This part closes the front of a robot wrist's gear room and gives the tool flange's bearing its rear seat. From the flange axis (y left, z up), the room is two 62 mm bores, at z 0 and z 58, in a body rounded to 52 mm and 36 mm radius but square on the right, at y -50 from z -44 to 95, and on the left, at y 47 from z -36 to 36. The bearing's outer ring is 80 mm across and may be touched only outside 70 mm; a 60 mm gear already mounted on the bearing must pass through. Seven M3 screws lie on a 96 mm circle, every 45 degrees except straight up, with two 3 mm dowels 22.5 degrees below the horizontal, which locate the bearing's housing. Grease must get out at y -15.2, z 73.2, where a 3 mm assembly pin is also withdrawn. Moments reach 49 N m. The body's face is milled to suit the thickness, and the plate is bedded on it in silicone, which alone holds it above the screws; 300 a year.

All features go straight through, so a flat plate does the job: laser-cut from 4.76 mm aluminium, then drilled in a jig. Aluminium keeps weight off the wrist.

The central hole is 70 mm. The 60 mm gear passes it, and a 5 mm wide land is left under the bearing's outer ring, clear of the inner one.

The outline follows the body, 104 mm wide below, nearly straight up the right side and narrower at the upper left, so hardly any of the plate sticks out to catch on fixtures. Three of the body's square corners, two below and one at the left, reach past the plate by up to 14 mm; the room lies well inside them.

Screw holes are 3.4 mm. The dowel holes are 3.3 mm, deliberately loose: the dowels locate housing to body, and a third close fit would fight them. The grease outlet is tapped M5. Its 4.2 mm core lets the 3 mm pin out, and a plug then shuts it.

CAD program (FreeCAD, mm):

```python
"""Wrist front plate. From the flange axis, x is to the left (the brief's y) and y is up (its z); the side on the body is z = 0."""

import math
import FreeCAD as App
import Part
from FreeCAD import Vector

CLEAR = {3: 3.4, 4: 4.5, 5: 5.5, 6: 6.6, 8: 9, 10: 11, 12: 13.5, 14: 15.5, 16: 18}
T5 = 4.76


def polar(r, angle):
    return r * math.cos(math.radians(angle)), r * math.sin(math.radians(angle))


def bolt_circle(d, count, start=0):
    return [polar(d / 2, start + 360 * k / count) for k in range(count)]


def legs(corners):
    """Each corner (a, b, radius) with the unit vectors toward its two neighbours."""
    points = [Vector(a, b, 0) for a, b, r in corners]
    return [(p, (points[k - 1] - p).normalize(), (points[(k + 1) % len(points)] - p).normalize(), corners[k][2]) for k, p in enumerate(points)]


def outline(corners):
    """A face bounded by straight lines, with a tangent arc at each corner."""
    arcs, edges = [], []
    for p, back, on, r in legs(corners):
        half = back.getAngle(on) / 2
        middle = (back + on).normalize()
        arcs.append((p + back * (r / math.tan(half)), p + middle * (r / math.sin(half) - r), p + on * (r / math.tan(half))))
    for arc, following in zip(arcs, arcs[1:] + arcs[:1]):
        edges.append(Part.Arc(*arc).toShape())
        edges.append(Part.LineSegment(arc[-1], following[0]).toShape())
    return Part.Face(Part.Wire(edges))


def drilled(places, d):
    """The room that through holes of one size take out."""
    return [Part.makeCylinder(d / 2, T5 + 2, Vector(x, y, -1)) for x, y in places]


def centres(module, pinion, wheel):
    return module * (pinion + wheel) / 2


J6_GEARS = (1, 58, 58)  # a spur stage: module, pinion, wheel
WRIST_PLUG = 5  # thread
J6_OFFSET = centres(*J6_GEARS)  # the gear room's upper bore lies this far above the flange axis
NOSE_SCREWS = [polar(48, angle) for angle in range(135, 406, 45)]
NOSE_DOWELS = [polar(48, angle) for angle in (202.5, 337.5)]
LASH_SPRING_R = 21.5
SETTING_HOLES = bolt_circle(2 * LASH_SPRING_R, 4, 45)
NOSE_PLATE = [(-52, -52, 51), (52, -52, 51), (52, 24, 30), (36, 44, 20), (36, J6_OFFSET + 36, 35), (-50, J6_OFFSET + 37, 5)]
NOSE_PLUG = [(-across, J6_OFFSET + up) for up, across in SETTING_HOLES[:1]]

cuts = drilled([(0, 0)], 70)
cuts += drilled(NOSE_SCREWS, CLEAR[3])  # screw holes
cuts += drilled(NOSE_DOWELS, 3.3)  # dowel holes
cuts += drilled(NOSE_PLUG, WRIST_PLUG)  # grease outlet, and way of the setting pin

plate = outline(NOSE_PLATE).extrude(Vector(0, 0, T5))

result = plate.cut(cuts)
Part.show(result)
```
